Turning work table of a hand-driven dividing unit for milling. Depths are from the work face.

- Face at least 180 mm across, T-slots for 12 mm T-nuts (DIN 650).
- Centre sleeve, pressed in: 30 mm, 84 mm long, head 40 x 8 mm.
- Iron body: ring face at 38 mm, a 170 mm bore 7 mm deep inside it, and a 55 mm bore from 50 to 94 mm. Both bores are sealed, for the body holds the worm wheel's oil, yet the table spins by hand.
- Worm wheel: 86 mm bore, seated at 44 mm, four M6 screws on a 100 mm circle, 47 N m.
- Retaining plate at 94 mm: four M5 screws on a 42 mm circle, and between them four jack screws that bear on the journal's end.
- Two clamp blocks, 100.3 mm out, with 3.5 mm lips reaching to 96.5 mm, pull backwards at 26.5 mm depth, 2.6 kN each.
- A pointer behind the rim reads degrees.
- A press-in ball oiler, 8 x 8 mm, in the face oils the journal.
- 1,500 N on the face; coolant.
- 400 yearly.

The clamps settle the diameter: at 200 mm the rim clears their blocks by 0.3 mm and gives each lip 3.5 mm of overlap.

The T-slots go 20 mm down, and the clamp groove starts at 22.5 mm. That leaves 2.5 mm of iron between them, so work screws must not be run down hard on the slot floors. Behind the groove, 11.5 mm of rim takes the lips' pull.

The table is sand cast in grey iron, which slides well on an iron body. Journal, wheel register and back are turned in one chucking, so that they run true together, and the fits are then ground. The journal is 54.98 mm across, for 0.02 mm play, and has 12.5 mm of wall round the centre sleeve.

The seal grooves leave 1.8 mm for 2 mm cord, a light squeeze that keeps the drag low. The rim has 360 engraved ticks at its back edge, beside the pointer.

The part in CadQuery (millimetres):

```python
"""Table."""

import cadquery as cq

PITCH = {5: 0.8, 6: 1, 8: 1.25, 10: 1.5, 12: 1.75}
EDGE = 0.5
BURR = 0.4
JOURNAL_PLAY = 0.02
REGISTER_TIGHT = 0.02
SEAL_W = 2.65
LIGHT_SEAL_DEPTH = 1.8  # the table's rings are soft and barely squeezed, so that it spins by hand
HEIGHT = 104
RING_Z = 66
RECESS_DEPTH = 10
TAP_DEPTH = 12
TABLE_D = 200
TABLE_T = HEIGHT - RING_Z
RINGS, RING_DEPTH = (83, 123, 163), 0.5
SLOT_W, SLOT_HEAD_W, SLOT_HEAD_H, SLOT_DEPTH, SLOT_END = 12, 20, 8, 20, 36  # T-slot 12, DIN 650
GROOVE_Z, GROOVE_W, GROOVE_D = -26.5, 4, 192
JOURNAL_D, JOURNAL_END = 55, RECESS_DEPTH - HEIGHT + 0.5  # ends short, so that jack screws set the end play
SPIGOT_D, SPIGOT_H, SPIGOT_PLAY, SPIGOT_SEAL_Z = 170, 6, 0.3, -42.5  # shuts the oil bath
WHEEL_Z, REGISTER_D, REGISTER_H, JOURNAL_SEAL_Z = -TABLE_T - SPIGOT_H, 86, 3, -90
OILER_D, OILER_L, OILER_R, OILER_ANGLE, OILWAY_D = 8, 8, 36, 135, 4
TICK_DEPTH, TICK_LENGTHS = 0.2, (3, 4.5, 6)  # units, fives, tens
CENTRE_HEAD_D = 40
CENTRE_HEAD_L = 8
CENTRE_D = 30
RETAINER_PCD = 42
WHEEL_PCD = 100


def stepped(z, *steps):
    """(r, z) outline of a shaft from z through (diameter, end) steps, with its outer corners chamfered."""
    points, sizes = [], [0, *(d for d, _ in steps), 0]
    for before, (d, end), after in zip(sizes, steps, sizes[2:]):
        a, b = (EDGE if d - other >= 4 * EDGE else (d - other) / 2 for other in (before, after))
        points += [(d / 2 - a, z), (d / 2, z + a)] if a > 0 else [(d / 2, z)]
        points += [(d / 2, end - b), (d / 2 - b, end)] if b > 0 else [(d / 2, end)]
        z = end
    return list(dict.fromkeys(points))


def bored(z, *steps):
    """(r, z) outline of a bore from z through (diameter, end) steps, with both mouths chamfered."""
    points = [(steps[0][0] / 2 + EDGE, z)]
    z += EDGE
    for d, end in steps:
        points += [(d / 2, z), (d / 2, end)]
        z = end
    return points[:-1] + [(d / 2, z - EDGE), (d / 2 + EDGE, z)]


def turned(outside, inside):
    """Revolves what lies between two outlines."""
    return cq.Workplane("XZ").polyline(outside + inside[::-1]).close().revolve(360, (0, 0, 0), (0, 1, 0))


def groove(d, root, z, width):
    return turned([(d / 2 + 1, z), (d / 2 + 1, z + width)], [(root / 2, z), (root / 2, z + width)])


def vee_rings(radii, z, depth):
    return (
        cq.Workplane("XZ")
        .pushPoints([(r, z) for r in radii])
        .polygon(4, 2 * depth)
        .revolve(360, (0, 0, 0), (0, 1, 0))
    )


def seal_groove(d, z, depth):
    return d, d - 2 * depth, z, SEAL_W


def core_d(d):
    return round(d - PITCH[d], 1)


def tapped(z, circle, d, depth):
    """Four blind threads up from z, drilled two pitches deeper than they are tapped."""
    places = cq.Workplane("XY", origin=(0, 0, z)).polarArray(circle / 2, 45, 360, 4)
    thread = places.circle(d / 2).extrude(depth)
    places = cq.Workplane("XY", origin=(0, 0, z)).polarArray(circle / 2, 45, 360, 4)
    return thread.union(places.circle(core_d(d) / 2).extrude(depth + 2 * PITCH[d]))


def scale_ticks(count):
    return [(360 * k / count, TICK_LENGTHS[(k % 5 == 0) + (k % 10 == 0)]) for k in range(count)]


def tick_section(d):
    return [(d / 2 - TICK_DEPTH, 0), (d / 2 + TICK_DEPTH, -2 * TICK_DEPTH), (d / 2 + TICK_DEPTH, 2 * TICK_DEPTH)]


def engraving(d, z, ticks):
    """V ticks (angle, length) on a rim, up from its edge at z."""
    vees = [
        cq.Workplane("XY", origin=(0, 0, z - 1))
        .polyline(tick_section(d))
        .close()
        .extrude(length + 1)
        .rotate((0, 0, 0), (0, 0, 1), angle)
        .val()
        for angle, length in ticks
    ]
    return cq.Workplane(obj=cq.Compound.makeCompound(vees))


DEGREE_SCALE = (TABLE_D, -TABLE_T, scale_ticks(360))
TABLE_GROOVES = [
    seal_groove(JOURNAL_D, JOURNAL_SEAL_Z, LIGHT_SEAL_DEPTH),
    seal_groove(SPIGOT_D, SPIGOT_SEAL_Z, LIGHT_SEAL_DEPTH),
    (TABLE_D, GROOVE_D, GROOVE_Z, GROOVE_W),
]
SLOT_CUTS = (SLOT_W, SLOT_DEPTH), (SLOT_HEAD_W, SLOT_HEAD_H)


def slot_mouth(width, height):
    """Flare where a T-slot's throat or head room leaves the rim."""
    r = (TABLE_D**2 - width**2) ** 0.5 / 2
    return (
        cq.Workplane("YZ", origin=(r - BURR, 0, height / 2 - SLOT_DEPTH))
        .rect(width, height)
        .workplane(offset=4 * BURR)
        .rect(width + 8 * BURR, height + 8 * BURR)
        .loft()
    )


table = turned(
    stepped(
        JOURNAL_END,
        (JOURNAL_D - JOURNAL_PLAY, WHEEL_Z - REGISTER_H),
        (REGISTER_D + REGISTER_TIGHT, WHEEL_Z),
        (SPIGOT_D - SPIGOT_PLAY, -TABLE_T),
        (TABLE_D, 0),
    ),
    bored(JOURNAL_END, (CENTRE_D, -CENTRE_HEAD_L), (CENTRE_HEAD_D, 0)),
)
for cut in TABLE_GROOVES:
    table = table.cut(groove(*cut))

# mouth of the clamp groove
table = (
    table.edges("%CIRCLE")
    .filter(lambda e: e.radius() > GROOVE_D / 2 + 1 and GROOVE_Z - 1 < e.Center().z < GROOVE_Z + GROOVE_W + 1)
    .chamfer(BURR)
)

# T-slots
for width, height in SLOT_CUTS:
    table = table.cut(
        cq.Workplane("XY", origin=(0, 0, -SLOT_DEPTH))
        .polarArray(SLOT_END + TABLE_D / 4, 0, 360, 4)
        .slot2D(TABLE_D / 2 + width, width)
        .extrude(height)
    )
table = (
    table.faces(">Z")
    .edges()
    .filter(lambda e: e.geomType() == "LINE" or e.radius() < 10)
    .chamfer(BURR)
)
for width, height in SLOT_CUTS:
    mouth = slot_mouth(width, height)
    for k in range(4):
        table = table.cut(mouth.rotate((0, 0, 0), (0, 0, 1), 90 * k))

table = table.cut(vee_rings([d / 2 for d in RINGS], 0, RING_DEPTH))

# oiler and its oilway
table = (
    table.copyWorkplane(cq.Workplane("XY"))
    .polarArray(OILER_R, OILER_ANGLE, 360, 1)
    .cboreHole(OILWAY_D, OILER_D, OILER_L + 1)
)

for z, circle, d in ((WHEEL_Z, WHEEL_PCD, 6), (JOURNAL_END, RETAINER_PCD, 5)):
    table = table.cut(tapped(z, circle, d, TAP_DEPTH))

table = table.cut(engraving(*DEGREE_SCALE))

result = table
```
